Needed: 240,000 a year of a hub that fixes two folding blades to a small drone motor.

Origin: rotor axis on the flat top of the 18 mm motor bell, z up, in mm.
- The motor's shaft, 1.5 across, stands up to z 2.
- The bell has two M1.6 threads at (0, ±4.3), for pan-head screws 3 long.
- The blades turn freely about (±6.2, 0). Their eyes are 6.6 across and 1.8 thick, with 2.8 bores.
- A stub of up to 0.5 may be left on an eye's edge by its moulding gate.
- Each blade must swing at least 95° either way for stowing.
- At 10,000 rpm each blade pulls outward with 34 N. The motor gives up to 18 N mm.
- When folded, another arm passes at z 3.8.

Pull at full speed decides this part. I hang a 2.6 mm pin for each blade from a plate above it, and the bell closes the gap below, so two screws trap both blades. The pull acts 1.0 mm below the plate: 34 × 1.0 / 1.73 mm³ = 20 MPa at the pin's root. The plate works harder, as the pull acts 1.7 mm below its middle: 34 × 1.7 / 2.16 mm³ + 34 / 9.24 mm² = 30 MPa between pin and cross bar. That suits nylon with 30% glass, injection moulded with the pins in one piece.

The plate is 1.4 mm thick and as wide as the eyes. It starts at z 2.0, which leaves the 1.8 mm eyes 0.1 mm above and below, and ends at 3.4, under the passing arm.

A cross bar takes the screws and stands on the bell. Its sides are hollowed 0.6 mm clear of each eye, so a gate stub can't jam a blade, and the blades still swing about 103°. The screw heads sink into counterbores with 1.1 mm left beneath them.

CAD program (build123d, mm):

```python
"""Prop hub."""

from functools import cache
from build123d import *

STIFF = 1.1
PLAY = 0.1  # between mouldings that nest
M16_CLEAR, M16_WELL = 1.8, 3.4
SHAFT_D = 1.5
PIN_R, PIN_D, EYE_D, EYE_T, HUB_SCREW_R = 6.2, 2.6, 6.6, 1.8, 4.3
HUB_GAP, HUB_T = EYE_T + 2 * PLAY, 1.4
GATE_ROOM = 0.6  # round each eye, for the stub of the blade's gate


@cache
def make_prop_hub():
    """z = 0 is the top of the motor's bell."""
    with BuildPart() as hub:
        with BuildSketch(Plane.XY.offset(HUB_GAP)):
            SlotCenterToCenter(2 * PIN_R, EYE_D)
            SlotCenterToCenter(2 * HUB_SCREW_R, 5.2, rotation=90)
            fillet([v for v in vertices() if abs(v.X) < 3 and abs(v.Y) < EYE_D / 2 + PLAY], 0.9)
        extrude(amount=HUB_T)
        with BuildSketch():
            SlotCenterToCenter(2 * HUB_SCREW_R, 5.2, rotation=90)
            with GridLocations(2 * PIN_R, 0, 2, 1):
                Circle(EYE_D / 2 + GATE_ROOM, mode=Mode.SUBTRACT)
                Circle(PIN_D / 2)
        extrude(amount=HUB_GAP)
        with Locations((0, 0, HUB_GAP + HUB_T)):
            Hole(SHAFT_D / 2 + 0.05)
            with GridLocations(0, 2 * HUB_SCREW_R, 1, 2):
                CounterBoreHole(M16_CLEAR / 2, M16_WELL / 2, HUB_GAP + HUB_T - STIFF)
    return hub.part


result = make_prop_hub()
```
